A flat lever presses an idler against solder wire, and a finger opens it to thread new wire. 200 a year.

Datum: the wire's line beside the drive roller's centre; x away from the roller, y along the wire; heights from the lever's underside.
- Pivot: shoulder screw, 5 mm, shoulder 6 long, at (19.5, 13).
- Idler: 13 mm bearing, 4 mm bore, hung underneath on an M4 screw at (6.9, 0).
- Spring: 5 mm outside, 3.8 inside, along x at y −14, height 3; its fixed end is at x 29. It gives 3 to 14 N and needs locating.
- Stop screw: 3 mm, along x at y 20.5, height 3, its end at x 22.25. It limits closing when the wire runs out.
- Roller: 12 mm, centred at x −6.4; keep 2 mm clear.
- Frame wall: y −30.5 to −32, slotted for the lever. The finger works outside it.

The spring acts 27 mm from the pivot and the idler 13 mm, so the wire gets about twice the spring's force: 6 to 29 N. Those loads are small, and 6061 milled from plate is stiff enough. The profile is one cut, and the pivot is reamed to 5.03.

Thickness is 5.9 mm, which leaves 0.1 mm of play under the 6 mm shoulder. At the spring the lever is 7.5 mm wide, with a blind hole 5.5 deep for a pressed 3 mm pin that centres the coil. Its face there is at x 20, so the spring fits in 9 mm.

A 4 mm wide tail runs on to y −44, 12 mm outside the wall, for the finger. Beyond the pivot a heel with its face at x 22 stands 0.25 mm off the stop screw. While there is wire, the spring's force therefore all goes into the wire.

CAD program (build123d, mm):

```python
"""Pinch lever. Origin: on the wire's line beside the drive roller's centre, level with the lever's underside."""

import math
from build123d import *

X, Y, Z = Vector(1, 0, 0), Vector(0, 1, 0), Vector(0, 0, 1)
CUT = Mode.SUBTRACT
LEAD_IN = 0.4  # chamfer at the mouth of the spring pin's hole
PIN_PRESS = 0.03
FRAME_T = 1.5
IDLER_D = 13
PINCH = 0.76
IDLER_X = (IDLER_D + PINCH) / 2
PIVOT = (19.5, 13)
PIVOT_POST = 12
LEVER_T = 5.9
PIVOT_BORE = 5.03
LEVER_Z = FRAME_T + PIVOT_POST
LEVER_FACE, LEVER_TAIL, LEVER_HEEL = 20, -44, (22, 22.5)
PUSH_Z = LEVER_Z + 3
SPRING_Y = -14
SPRING_PIN_D, SPRING_PIN_L, SPRING_PIN_OUT, LEVER_W = 3, 8, 2.5, 7.5


def facing(origin, axis, across=None):
    axis = Vector(axis).normalized()
    across = Vector(across) if across else (Y if abs(axis.X) > 0.9 else X)
    return Plane(Vector(origin), (across - axis * across.dot(axis)).normalized(), axis)


def turned(profile, start=(0, 0, 0), axis=Z, mode=Mode.ADD):
    """Revolves a closed profile of (diameter, length along the axis) points."""
    plane = facing(start, axis)
    section = Face(Wire.make_polygon([plane.from_local_coords((d / 2, 0, z)) for d, z in profile]))
    revolve(section, Axis(plane.origin, plane.z_dir), mode=mode)


def drill_point(d):
    return d / 2 / math.tan(math.radians(70))


def drilled(d, start, axis, depth, lead=0):
    """A blind hole that ends in the drill's point."""
    mouth = [(d + 2 * lead, 0), (d, lead)] if lead else [(d, 0)]
    turned([(0, 0), *mouth, (d, depth), (0, depth + drill_point(d))], start, axis, CUT)


def rounded(points, radii):
    """The lines and arcs of a polyline whose corners are rounded, each by its own radius (0: sharp)."""
    points = [Vector(p) for p in points]
    edges, last = [], points[0]
    for a, b, c, r in zip(points, points[1:], points[2:], radii):
        u, v = (b - a).normalized(), (c - b).normalized()
        cut = r * math.tan(math.radians(u.get_angle(v)) / 2)
        if (b - u * cut - last).length > 1e-6:
            edges.append(Edge.make_line(last, b - u * cut))
        if r:
            edges.append(Edge.make_tangent_arc(b - u * cut, u, b + v * cut))
        last = b + v * cut
    return edges + [Edge.make_line(last, points[-1])]


def outline(corners):
    """A face from corners (x, y) or (x, y, radius), listed anticlockwise."""
    start = (Vector(corners[0][:2]) + Vector(corners[-1][:2])) / 2
    face = Face(Wire(rounded([start, *(c[:2] for c in corners), start], [c[2] if len(c) > 2 else 0 for c in corners])))
    return face.clean()


def lever_outline():
    return outline([(LEVER_FACE - 4, LEVER_TAIL, 1.5), (LEVER_FACE, LEVER_TAIL, 1.5), (LEVER_FACE, 2, 4), (PIVOT[0] + 5, 8, 3), (PIVOT[0] + 5, 15, 2), (LEVER_HEEL[0], 17.5, 3.2), LEVER_HEEL,
                    (PIVOT[0] - 4, LEVER_HEEL[1], 1), (PIVOT[0] - 6, 9, 4), (IDLER_X - 4.5, 3.5, 3), (IDLER_X - 4.5, -3.5, 3), (LEVER_FACE - LEVER_W, -9, 4), (LEVER_FACE - LEVER_W, -19, 3), (LEVER_FACE - 4, -25, 4)])


with BuildPart() as lever:
    extrude(lever_outline(), LEVER_T, dir=Z)
    with Locations(PIVOT):
        Hole(PIVOT_BORE / 2)
    with Locations((IDLER_X, 0)):
        Hole(4 / 2)
    drilled(SPRING_PIN_D - PIN_PRESS, (LEVER_FACE, SPRING_Y, PUSH_Z - LEVER_Z), -X, SPRING_PIN_L - SPRING_PIN_OUT, LEAD_IN)

result = lever.part
```
